The part joins a steered wheel's fixed axle to its upright steering pin on a delivery robot.

Datum: the point where the two axes cross at right angles. Heights are upward, distances outboard, in mm.

- Steering pin: 25 in diameter, pressed in; its 32 collar bears from below at height 31, and a bearing sleeve sits on top at height 57
- Axle: 18 in diameter, with a 5 wide key on its upper side. It is clamped between faces at 30 and 60; the wheel's mid-plane is at 102
- The axle's nut and cable lie inboard of 30, up to height 15, and need tool room
- Steering rod: M8 pin 36 inboard of the steering axis, entering from below at height 31
- Loads: 2 kN upward at the wheel; from the rod 2.5 kN square to the line from the steering axis to its pin, and up to 5.7 kN along that line near full lock
- Road salt and shocks
- 4,000 a year

A wheel hangs on this piece and takes shocks, so I forge it in 6061 and treat it to T6; 4,000 a year carry the die. Draft is 3 degrees from a parting plane through both axes. Only the bores, keyway and joint faces are machined.

The shape is a step. The pin's hub lies from 31 to 57 mm, above the axle, and the axle's boss drops down outboard of it. Below the hub the metal is cut away, which leaves the axle nut and cable open to a socket.

The body is 44 mm wide. At the edge of the pin's bore, 2 kN acts on a lever of 89.5 mm: 179 Nm on about 4,600 mm³ gives some 40 MPa, against a yield of 240. Through the bore's axis only 19 mm of the width is left: if its walls carried the whole 204 Nm there, about 1,850 mm³ would see some 110 MPa, which still holds.

The steering lever grows out of the hub, 24 mm wide and thickening from 13.5 mm at its tip toward the root. At its pin it gives the M8 thread about 15 mm. Where the lever meets the hub, at both sides and on top, the inside corners have a radius of 3 mm: in sharp corners the metal would lap in the die, and a shock could start a crack.

The part in build123d (millimetres):

```python
"""Arm."""

import math
from functools import cache
from build123d import *

AXLE_SHANK_D = 18
LEAD_IN = 0.5
B6005 = (25, 32, 47, 12)
KEY_W = 5
KEYWAY_DEPTH = 2.3
ARM_HUB_Z, ARM_BOSS_Y, ARM_HALF, ARM_STOCK, ARM_DRAFT = (31, 57), (30, 60), 22, 1.5, 3
ARM_STEP_Y, ARM_STEP_Z, LEVER_R, LEVER_T, LEVER_BLEND = 19, 19, 36, 13, 3
Y = Vector(0, 1, 0)
Z = Vector(0, 0, 1)


def outline(points, radius=0, plane=Plane.XY):
    """A face through the points, with its corners rounded."""
    wire = Wire.make_polygon([Vector(p) for p in points])
    face = Face(wire)
    face = face if face.normal_at().Z > 0 else Face(Wire.make_polygon([Vector(p) for p in points[::-1]]))
    return plane * (face.fillet_2d(radius, face.vertices()) if radius else face)


def block(xs, ys, zs, mode=Mode.ADD):
    with Locations((sum(xs) / 2, sum(ys) / 2, sum(zs) / 2)):
        Box(*(abs(b - a) for a, b in (xs, ys, zs)), mode=mode)


def posts(places, way, d, length, draft=0, mode=Mode.ADD):
    """Cylinders from each place along way; with draft they widen as they go."""
    grow, base = length * math.tan(math.radians(draft)), (Align.CENTER, Align.CENTER, Align.MIN)
    with Locations(*[Plane(p, z_dir=way) for p in places]):
        if draft:
            Cone(d / 2, d / 2 + grow, length, align=base, mode=mode)
        else:
            Cylinder(d / 2, length, align=base, mode=mode)


def holes(places, way, d, depth, draft=0):
    posts(places, way, d, depth, draft, Mode.SUBTRACT)


def lead_ins(places, way, d):
    """Chamfers the mouths of bores."""
    holes(places, way, d + 2 * LEAD_IN, 2 * LEAD_IN, -45)


@cache
def arm_forging():
    (bottom, top), (inner, outer), stock = ARM_HUB_Z, ARM_BOSS_Y, ARM_STOCK
    low, high, left, right = bottom - stock, top + stock, inner - stock, outer + stock
    body = outline([(-25, low), (left, low), (left, -26), (right, -26), (right, 27), (30, high), (-25, high)], 8.5, Plane.YZ)
    lever = outline([(-LEVER_R - 12, low + 0.3), (0, low + 0.3), (0, bottom + LEVER_T + 6), (-LEVER_R - 12, bottom + LEVER_T + 0.5)], 4, Plane.YZ)
    with BuildPart() as part:
        for face, half, edge in ((body, ARM_HALF, 7), (lever, 12, 2.5)):
            with BuildPart():
                lump = extrude(face, half, taper=ARM_DRAFT)
                fillet(lump.faces().sort_by(Axis.X)[-1].edges(), edge)
        fillet(part.edges(Select.NEW), LEVER_BLEND)  # the lever's root, where sharp corners would lap and crack
        mirror(about=Plane.YZ)
    return part.part


@cache
def make_arm():
    (bottom, top), (inner, outer) = ARM_HUB_Z, ARM_BOSS_Y
    with BuildPart() as part:
        add(arm_forging())
        block((-40, 40), (-60, outer), (-40, top), Mode.INTERSECT)
        block((-40, 40), (-60, ARM_STEP_Y), (0, bottom), Mode.SUBTRACT)
        block((-40, 40), (0, inner), (-40, ARM_STEP_Z), Mode.SUBTRACT)
        holes([(0, 0, bottom)], Z, B6005[0], 40)
        holes([(0, inner, 0)], Y, AXLE_SHANK_D, 40)
        lead_ins([(0, 0, bottom)], Z, B6005[0])
        lead_ins([(0, outer, 0)], -Y, AXLE_SHANK_D)
        block((-KEY_W / 2, KEY_W / 2), (inner, outer), (0, AXLE_SHANK_D / 2 + KEYWAY_DEPTH), Mode.SUBTRACT)
        holes([(0, -LEVER_R, bottom)], Z, 8, 30)  # M8
    return part.part


result = make_arm()
```
